Stub axle for one driven wheel of an unmanned load carrier; 80 are needed a year. All positions are distances from the vehicle's middle plane.

- Two bearings, 40 mm bore, centred at 168 and 315. The outer one's inner ring ends at 345, the inner one's at 138.
- A lip seal runs on the axle at about 285 to 292, in mud.
- Chain sprocket between the bearings: 40 mm bore, 12 mm key, 56 long, centred at 245. The axle comes in from outside, through the seal and the sprocket, which already wait in the hull; the key follows from the inner end.
- Wheel hub: bore tapering 1:10, from 42 mm at 456 to 35.2 mm at 524, with a 10 mm keyway. It must be drawn on with 70 kN and can't be allowed to work loose. On its outer face go a 4 mm washer and a castle nut 19 mm high, slotted from 11 mm up.
- Wheel load at 482: 5.7 kN upward, or 3.8 kN upward with 2.3 kN outward at the tyre's foot, 317 mm below the axis. Torque up to 750 N m.

The worst section is at the outer bearing, with the side force: 3.8 kN × 167 mm + 2.3 kN × 317 mm = 1,360 N m. The driving force at the tyre's foot, 750 N m / 317 mm = 2.37 kN, adds 395 N m at right angles to this. Together they make 1,420 N m, or 226 MPa in 40 mm. With the torque's 60 MPa of shear it comes to about 250 MPa. I choose 42CrMo4, quenched and tempered to a yield of 650 MPa, turned, with ground seats and a hardened track for the seal's lips.

A 45 mm collar gives the outer bearing a shoulder at 345, with a small relief for the grinding wheel. The bending there is still 218 MPa and reverses with every half turn, so a crack could start in sharp corners. The relief therefore slopes up to the seat, and its corners have a radius of 0.8 mm, which at the collar ends 0.4 mm above the seat, within the chamfer of the bearing's ring. This leaves about 2.3 × 218 = 500 MPa at the collar's corner, under the yield. In everyday running, with 1.6 kN on each wheel from 650 kg, it is about 210 MPa, which the steel bears without end. The sprocket's keyway is open at the inner end, so the key slides in after the sprocket. While the axle goes in, a plastic strip must fill the keyway flush, to shield the seal's lip from the keyway's edges; it is drawn out at the inner end before the key goes in. The keyway stops at 279, before the outer bearing, where the bending peaks. An M10 thread in that end takes a retaining screw. Its mouth has a 60° countersink 12.5 mm wide as the second centre for grinding, which would find only an edge to run on in a plain mouth.

Outboard, the taper stops 3 mm short of the hub's face, so the nut always pulls on the hub. The M24 × 2 thread carries the 70 kN at about 255 MPa, even beside the 5 mm cross hole for the pin that locks the nut.

The part in CadQuery (millimetres):

```python
"""Axle. It lies along z, which is the distance from the vehicle's middle plane; the names call it Y."""

import math
import cadquery as cq

SLAB = 19.05
HULL_Y = 285
WEB_Y = 198
UNIT_RING = (-8, 41.2)
OUTER_UNIT_Y, INNER_UNIT_Y = HULL_Y + SLAB, WEB_Y - SLAB
SEAT_D = 40
COLLAR_D = 45
RUN_FIT = 0.02
AXLE_START = INNER_UNIT_Y - UNIT_RING[1]
SHOULDER_Y = OUTER_UNIT_Y + UNIT_RING[1]
HUB_END_Y = 524
AXLE_END = 553
TAPER, TAPER_Y, TAPER_END = 10, 426, HUB_END_Y - 3  # 1:10; the nut, at 300 N m, draws the hub on with 70 kN, and friction then carries 950 N m
AXLE_THREAD = 24
PIN_Y = 543.5
PIN_HOLE = 5
CENTRE_HOLE = 4
RELIEF, RELIEF_FLOOR, RELIEF_R = (39.2, 2.5), 1.1, 0.8  # diameter and width; width of its floor, from which it slopes up to the seat; radius of its corners
SPROCKET_KEY, HUB_KEY = (12, 8, 56, 5), (10, 8, 56, 5)  # DIN 6885 B: width, height, length, depth in the shaft
KEY_PLAY = 0.2  # the hub's key is shut in between the end of its keyway and the axle washer
SPROCKET_KEY_Y, HUB_KEY_Y, HUB_KEY_FLOOR = 245, HUB_END_Y - KEY_PLAY - HUB_KEY[2] / 2, 14
END_TAP, END_CENTRE = 22, 12.5  # depth of the thread; width of the 60 degree centre at its mouth


def taper_d(y):
    return COLLAR_D - (y - TAPER_Y) / TAPER


seat, thread = (SEAT_D - RUN_FIT) / 2, AXLE_THREAD / 2
axle = (
    cq.Workplane("XZ")
    .polyline([
        (0, AXLE_START), (seat - 1, AXLE_START), (seat, AXLE_START + 2.5), (seat, SHOULDER_Y - RELIEF[1]),
        (RELIEF[0] / 2, SHOULDER_Y - RELIEF_FLOOR), (RELIEF[0] / 2, SHOULDER_Y),
        (COLLAR_D / 2, SHOULDER_Y), (COLLAR_D / 2, TAPER_Y),
        (taper_d(TAPER_END - 1) / 2, TAPER_END - 1), (taper_d(TAPER_END - 1) / 2 - 1, TAPER_END),
        (thread, TAPER_END), (thread, AXLE_END - 1.5), (thread - 1.5, AXLE_END),
        (CENTRE_HOLE * math.tan(math.radians(30)), AXLE_END), (0, AXLE_END - CENTRE_HOLE),
    ])
    .close()
    .revolve(360, (0, 0, 0), (0, 1, 0))
)
axle = (
    axle.edges()
    .filter(lambda e: e.geomType() == "CIRCLE" and abs(e.radius() - RELIEF[0] / 2) < 0.01)
    .fillet(RELIEF_R)  # both corners of the relief's floor
)

end = cq.Workplane("XY", origin=(0, 0, AXLE_START))
centre = cq.Solid.makeCone(END_CENTRE / 2, 8.5 / 2, (END_CENTRE - 8.5) / 2 / math.tan(math.radians(30)), pnt=cq.Vector(0, 0, AXLE_START))
axle = (
    axle.cut(end.circle(10 / 2).extrude(END_TAP))
    .cut(end.circle(8.5 / 2).extrude(END_TAP + 5))
    .cut(cq.Workplane(obj=centre))
)

key_end, key_start = SPROCKET_KEY_Y + (SPROCKET_KEY[2] + SPROCKET_KEY[0]) / 2, HUB_KEY_Y - (HUB_KEY[2] + HUB_KEY[0]) / 2
sprocket_keyway = (  # open at the inner end, where the key slides in
    cq.Workplane("YZ", origin=(SEAT_D / 2 - SPROCKET_KEY[3], 0, AXLE_START))
    .slot2D(2 * (key_end - AXLE_START), SPROCKET_KEY[0], 90)
    .extrude(SPROCKET_KEY[1])
)
hub_keyway = (
    cq.Workplane("YZ", origin=(HUB_KEY_FLOOR, 0, HUB_END_Y))
    .slot2D(2 * (HUB_END_Y - key_start), HUB_KEY[0], 90)
    .extrude(HUB_KEY[1])
)
pin_hole = cq.Workplane("YZ", origin=(0, 0, PIN_Y)).circle(PIN_HOLE / 2).extrude(AXLE_THREAD, both=True)

result = axle.cut(sprocket_keyway).cut(hub_keyway).cut(pin_hole)
```
